When a capacitor's drive screw is lifted out for greasing, its thrust bearing must come with it. A pair of these parts, fitted from the side, keeps the bearing on; 600 are needed a year.

With the bearing's underside as zero and down positive:
- The screw has a waist 7.95 mm in diameter, from 0.3 to 4.3 mm. It is 12 mm above the waist and 10 mm below.
- The bearing's lower washer has a 13 mm bore and must not pass.
- The pair, with whatever holds it together, drops through the 18 mm hole in the seat that the bearing rests on.
- In service the screw can rise 0.3 mm. The pair must not touch the bearing then.
- The load is only the bearing's weight. Grease is present.
- It must come apart with hand tools.

A closed ring cannot reach a waist between two larger diameters, so the ring is turned whole in brass and slit in two. The saw takes 0.5 mm, 0.25 mm from each half.

The bore is 8 mm, for the 7.95 mm waist. The outside is 14 mm: enough to catch the washer's 13 mm bore, and small enough to leave room in the 18 mm hole. A groove 1.3 mm wide with a 13.4 mm root runs round the middle. It takes a standard 14 mm snap ring, which holds the halves together and measures 16.4 mm fitted.

The height is 3.9 mm in a 4 mm waist. Resting at the bottom, the pair stays 0.4 mm below the bearing, so a 0.3 mm rise of the screw still leaves 0.1 mm.

The model, in OpenSCAD:

```openscad
// Half ring. Here z = 0 is its lower face and z runs upward;
// at rest that face lies 4.3 mm below the bearing's underside.

$fn = 96;

WAIST_D = 8;
HALF_D = 14;
HALF_H = 3.9;
HALF_SLIT = 0.5;
CLIP_ROOT = 13.4;
CLIP_W = 1.3;
eps = 0.1;

// Extrudes a ring upward from z.
module ring(outer, inner, z, height) {
    translate([0, 0, z])
        linear_extrude(height)
            difference() {
                circle(d = outer);
                circle(d = inner);
            }
}

intersection() {
    difference() {
        ring(HALF_D, WAIST_D, 0, HALF_H);
        ring(HALF_D + 2 * eps, CLIP_ROOT, (HALF_H - CLIP_W) / 2, CLIP_W);
    }
    translate([HALF_SLIT / 2, -HALF_D, -eps])
        cube([HALF_D, 2 * HALF_D, HALF_H + 2 * eps]);
}
```
